This is the work surface of a robot coffee kiosk. It carries the machines and leads every spill into a round well.

Datum: cabinet centre, x right, y rearward, in mm.

- Room: x ±390, y -480 to 515. Support rails, 40 wide, at y = -455, 100 and 455; M4 screws at (±330, -455), (0, -455), (0, 100).
- Well: tube of 440 outside and 437.6 inside, welded underneath at (-40, -200).
- Coffee machine, 20 kg, standing on y 150 to 500: M6 at x -342 and -142, y 190 and 400; services at (-242, 330).
- Ice maker, 20 kg, on y 195 to 495: M6 at x -29 and 331, y 225 and 405; services at (151, 330).
- Service passages take 60 mm collars. Leads: 24 mm at (252, 150).
- Cup stand: M4 at x 106 and 330, y 50 and 100.
- Rack: M4 at (340, -216) and (340, -84). Cup seat: M4 at (218, -40).

Wet, wiped daily with cleaner, near food. 200 a year.

Coffee, milk and cleaner call for 304 stainless. I use 1.5 mm sheet, laser-cut and bent, then passivated after the well is welded on.

The sheet can be thin because the machines hardly load it between the rails. Both stand over the rear rail. Their front edges lie only 30 and 75 mm behind the middle rail's edge.

The top is level, 776 mm wide and 980 mm deep. All four edges turn up by 10 mm, so a large spill runs to the well and not over the edge. Not every spill gets there: the last 2 to 3 mm can stay on a level sheet, and must be wiped up. The upstands also stiffen the edges. The short open corners are sealed with silicone.

The hole for the leads is filled with silicone once they are drawn through. Its grommet alone wouldn't keep spills out: the rim stands only 1.5 mm high, less than the water that can lie on the top, and the leads don't fill it. The silicone closes the gaps round the leads and covers the rim down to the sheet. Whoever changes a lead must cut it out and fill the hole again.

The well's opening is 437.6 mm, the tube's inside diameter, so there is no ledge to hold dirt.

The laser leaves the cut edges sharp, and a wiping hand meets some of them every day. So the upstands' top edges and the upper rim of the well's opening are broken by 0.3 mm at 45 degrees before the sheet is bent.

The laser cuts every hole in the same set-up. Holes for screws into the frame are 5.5 mm for M4, because a welded frame isn't exact. The machines' holes are 6.6 mm.

The part in CadQuery (millimetres):

```python
"""Worktop. Turned up all round, so that spills run into the well; the corners are sealed with silicone."""

import cadquery as cq

SKIN_T = 1.2
TOP_T = 1.5
EDGE_BREAK = 0.3  # by 45 degrees, on the cut edges that a hand meets, before bending
TUBE = 40
FRAME_X = 430
FRAME_Y = 515
INNER_X, INNER_Y = FRAME_X - TUBE, FRAME_Y - TUBE
PANEL_X = INNER_X - 2  # floor, worktop and ceiling slide in between the posts
ARM_X = -40
ARM_Y = -200
WELL_D = 440
WORKTOP_RAIL_Y = (-455, 100, 455)
WORKTOP_Y = (-INNER_Y, FRAME_Y - 10)
UPSTAND = 10
CROSS_HOLES = (-330, 0, 330)
BREWER_AT = (-242, 150)
BREWER_FEET = [(-100, 40), (100, 40), (-100, 250), (100, 250)]
ICE_AT = (151, 195)
ICE_FEET = [(-180, 30), (180, 30), (-180, 210), (180, 210)]
RACK_AT = (340, -150)
DROP_X = 218
DROP_Y = -40
STAND_Y = 170
STAND_FEET = (DROP_X - 112, DROP_X + 112)
LEAD_NOTCH_X = 34
CLEAR = {2.5: 2.9, 3: 3.4, 4: 4.5, 5: 5.5, 6: 6.6, 8: 9}
FRAME_CLEAR = 5.5


def channel(plane, origin, width, height, t, length):
    """A sheet that is bent up along both sides, with inside radius t."""
    return (
        cq.Workplane(plane, origin=origin)
        .moveTo(-width / 2, height)
        .lineTo(-width / 2, 2 * t)
        .tangentArcPoint((2 * t, -2 * t))
        .lineTo(width / 2 - 2 * t, 0)
        .tangentArcPoint((2 * t, 2 * t))
        .lineTo(width / 2, height)
        .lineTo(width / 2 - t, height)
        .lineTo(width / 2 - t, 2 * t)
        .tangentArcPoint((-t, -t))
        .lineTo(2 * t - width / 2, t)
        .tangentArcPoint((-t, t))
        .lineTo(t - width / 2, height)
        .close()
        .extrude(length)
    )


def shifted(points, by):
    return [(x + by[0], y + by[1]) for x, y in points]


WORKTOP_SCREWS = [(x, y) for x in CROSS_HOLES[::2] for y in WORKTOP_RAIL_Y[:1]] + [(0, y) for y in WORKTOP_RAIL_Y[:2]]
RACK_FEET = [(0, -66), (0, 66)]
MACHINE_SCREWS = shifted(BREWER_FEET, BREWER_AT) + shifted(ICE_FEET, ICE_AT)
STAND_BOLTS, STAND_RAIL_SCREWS = ([(x, y) for x in STAND_FEET] for y in (DROP_Y + 90, WORKTOP_RAIL_Y[1]))
SERVICE_Y = 330
SERVICE_D = 60
SERVICE_HOLES = [(BREWER_AT[0], SERVICE_Y), (ICE_AT[0], SERVICE_Y), (DROP_X + LEAD_NOTCH_X, DROP_Y + STAND_Y + 20)]  # the last is filled with silicone round its leads

t, (front, rear) = TOP_T, WORKTOP_Y
worktop = channel("XZ", (0, rear - 2 * t, 0), 2 * PANEL_X, t + UPSTAND, t, rear - front - 4 * t).union(
    channel("YZ", (2 * t - PANEL_X, (front + rear) / 2, 0), rear - front, t + UPSTAND, t, 2 * PANEL_X - 4 * t)
)
for d, at in (
    (WELL_D - 2 * SKIN_T, [(ARM_X, ARM_Y)]),
    (CLEAR[6], MACHINE_SCREWS),
    (FRAME_CLEAR, WORKTOP_SCREWS + STAND_RAIL_SCREWS),
    (CLEAR[4], STAND_BOLTS + shifted(RACK_FEET, RACK_AT) + [(DROP_X, DROP_Y)]),
    (SERVICE_D, SERVICE_HOLES[:2]),
    (24, SERVICE_HOLES[2:]),
):
    worktop = worktop.cut(cq.Workplane("XY").pushPoints(at).circle(d / 2).extrude(t))
worktop = worktop.faces(">Z").edges().chamfer(EDGE_BREAK)  # the upstands' top edges
worktop = (
    worktop.edges("%CIRCLE")
    .edges(cq.selectors.RadiusNthSelector(-1))
    .edges(">Z")
    .chamfer(EDGE_BREAK)  # the upper rim of the well's opening
)

result = worktop
```
